Workshops cut a prosthetic leg's 30 mm aluminium shin tube to length, and need a part that grips its upper end, lets them turn it, and joins it to the knee. The knee ends in a dome of 25 mm radius with a four-sided stud; measured from the dome's centre, the stud is 12.7 mm across at 23.5 mm, widens at 14 degrees a side and ends at 35.5 mm, and four M8 set screws must bear on its sides and tilt the joint 7 degrees each way. Every step brings 1,334 N and 168 N m, 3 million times, in sweat and rain; 1,500 a year.

Both ends must be undone and set again, so one carries set screws and the other a slit clamp. Threads that are used often, and thin walls under 168 N m, call for steel: 420 stainless, turned, milled, slit and tempered.

The face toward the knee is a cup that rides on the dome. Four bosses, 13 mm wide, reach 21 mm from the axis, and the pocket between them follows the stud's slope, so over 8 mm of each M8 thread holds a 14 mm screw while the joint is straight, and about 6 mm at the full 7 degrees. The screws lean 14 degrees, to meet the stud's sides squarely.

The tube stops 39 mm from the dome's centre, clear of the tilted stud, and sits 34 mm deep in a 30.1 mm bore. The sleeve is 33.5 mm outside; with the slit out of its wall, it bears 168 N m / 1,210 mm³ = 139 MPa. One 2 mm slit, a 12 mm high band and an M5 bolt close it on the tube. The saw's round makes the slit run out gently.

CAD program (OpenSCAD, mm):

```openscad
/*
Tube clamp.

z = 0 is the rim of the cup, 19 mm from the dome's centre; z runs toward the tube, down the leg.
DOME_CENTRE, PYRAMID_ROOT and RECEIVER_RIM count from a plane 16 mm from the dome's centre.
*/

$fn = 96;
eps = 0.01;

DOME_R = 25;
DOME_CENTRE = -16;
PYRAMID_ROOT = 7.5;
PYRAMID_NECK = 12.7;
PYRAMID_FLANK = 14;  // slope of this stud, cut with a 76 degree dovetail mill; the common modular leg system has 15 degrees
RECEIVER_RIM = 3;
RECEIVER_D = 38;
RECEIVER_BORE = 27.5;
SLEEVE_D = 33.5;
TUBE_STOP = 20;
BOSS_REACH = 21;  // round each set screw
BOSS_W = 13;
RECEIVER_PILOT = 20;
POCKET_W = 27;  // at its floor; its walls follow the pyramid's flanks, so that the threads reach far in
POCKET_R = 9;
POCKET_DEPTH = 15;
SET_SCREW_D = 8;
SET_SCREW_UP = 6;
TUBE_SEAT_D = 30.1;
CLAMP_L = 54;
BAND_D = 36;
BAND_FROM = 37;
BAND_TO = 49;
EAR_W = 18;
EAR_REACH = 25.5;
EAR_ROOT_R = 4.5;
PINCH_Y = -20.5;
PINCH_Z = 43;
PINCH_SEAT = 8;
SLIT_W = 2;
SLIT_SAW_D = 50;
SLIT_END = [-38, 34];
ROOT_R = 4.2;  // inside corners between the bosses

// The points after a on an arc to b; it bulges to the left if the radius is positive.
function arc(a, b, radius, steps = 16) =
    let (
        d = b - a,
        r = abs(radius),
        side = sign(radius),
        half = norm(d) / 2,
        c = (a + b) / 2 - side * sqrt(r * r - half * half) * [-d[1], d[0]] / norm(d),
        from = atan2(a[1] - c[1], a[0] - c[0]),
        turn = -side * 2 * asin(half / r)
    )
    [for (i = [1 : steps]) i == steps ? b : c + r * [cos(from + turn * i / steps), sin(from + turn * i / steps)]];

function dome_z(r) = DOME_CENTRE + sqrt(DOME_R * DOME_R - r * r);

SEAT_EDGE = sqrt(pow(DOME_R, 2) - pow(RECEIVER_RIM - DOME_CENTRE, 2));
CUP_DEPTH = dome_z(RECEIVER_BORE / 2) - RECEIVER_RIM;
ROOM_FROM = POCKET_DEPTH - 0.5;

module receiver_body(length) {
    rotate_extrude()
        polygon(concat(
            [[0, length], [SLEEVE_D / 2 - 0.5, length], [SLEEVE_D / 2, length - 0.5], [SLEEVE_D / 2, TUBE_STOP]],
            arc([SLEEVE_D / 2, TUBE_STOP], [BOSS_REACH, 11], 14),
            [[BOSS_REACH, 10]],
            arc([BOSS_REACH, 10], [RECEIVER_D / 2 - 1.5, 0], 17),
            [[0, 0]]
        ));
}

module receiver_bore(length) {
    rotate_extrude()
        polygon(concat(
            [[0, -eps], [SEAT_EDGE, -eps], [SEAT_EDGE, 0]],
            arc([SEAT_EDGE, 0], [RECEIVER_BORE / 2, CUP_DEPTH], -DOME_R),
            [
                [RECEIVER_PILOT / 2, CUP_DEPTH + (RECEIVER_BORE - RECEIVER_PILOT) / 2],
                [RECEIVER_PILOT / 2, ROOM_FROM],
                [RECEIVER_BORE / 2, ROOM_FROM],
                [RECEIVER_BORE / 2, TUBE_STOP],
                [TUBE_SEAT_D / 2, TUBE_STOP],
                [TUBE_SEAT_D / 2, length - 1],
                [TUBE_SEAT_D / 2 + 0.4, length],
                [TUBE_SEAT_D / 2 + 0.4, length + eps],
                [0, length + eps]
            ]
        ));
}

// Seen along the tube: what stays of the turned bulge.
module receiver_bosses() {
    offset(r = -ROOT_R) offset(delta = ROOT_R) {
        circle(d = RECEIVER_D);
        for (angle = [0, 90])
            rotate(angle) square([2 * BOSS_REACH + 4 * ROOT_R, BOSS_W], center = true);
    }
}

module pyramid_pocket() {
    c = POCKET_W / 2 - POCKET_R;
    hull()
        for (x = [-c, c], y = [-c, c])
            translate([x, y, 0])
                cylinder(h = POCKET_DEPTH, r1 = POCKET_R - POCKET_DEPTH * tan(PYRAMID_FLANK), r2 = POCKET_R);
}

// From the tip of each set screw outward, square to the pyramid's flank.
module set_screws() {
    r = PYRAMID_NECK / 2 + SET_SCREW_UP * tan(PYRAMID_FLANK);
    z = PYRAMID_ROOT + SET_SCREW_UP - RECEIVER_RIM;
    for (a = [0 : 90 : 270])
        rotate(a) translate([r, 0, z]) rotate([0, 90 + PYRAMID_FLANK, 0])
            cylinder(h = BOSS_REACH, d = SET_SCREW_D);
}

module receiver(length) {
    difference() {
        intersection() {
            receiver_body(length);
            translate([0, 0, -eps]) linear_extrude(length + 2 * eps) receiver_bosses();
        }
        receiver_bore(length);
        pyramid_pocket();
        set_screws();
    }
}

module clamp_band() {
    offset(r = -EAR_ROOT_R) offset(delta = EAR_ROOT_R) {
        circle(d = BAND_D);
        hull() {
            translate([-EAR_W / 2, -1]) square([EAR_W, 1]);
            for (x = [1 - EAR_W / 2, EAR_W / 2 - 1])
                translate([x, 1 - EAR_REACH]) circle(r = 1);
        }
    }
}

// The slit ends in the saw's round.
module slit() {
    rotate([90, 0, 90])
        linear_extrude(SLIT_W, center = true)
            hull()
                for (z = [0, CLAMP_L])
                    translate([SLIT_END[0], SLIT_END[1] + z]) circle(d = SLIT_SAW_D);
}

module pinch_screw() {
    translate([0, PINCH_Y, PINCH_Z]) rotate([0, 90, 0]) {
        translate([0, 0, PINCH_SEAT]) cylinder(h = EAR_W, r = 4.5);
        cylinder(h = PINCH_SEAT + eps, r = 2.65);
        translate([0, 0, -EAR_W]) cylinder(h = EAR_W + eps, r = 2.5);
    }
}

difference() {
    union() {
        receiver(CLAMP_L);
        translate([0, 0, BAND_FROM])
            linear_extrude(BAND_TO - BAND_FROM)
                difference() {
                    clamp_band();
                    circle(r = TUBE_SEAT_D / 2 + 1);
                }
    }
    slit();
    pinch_screw();
}
```
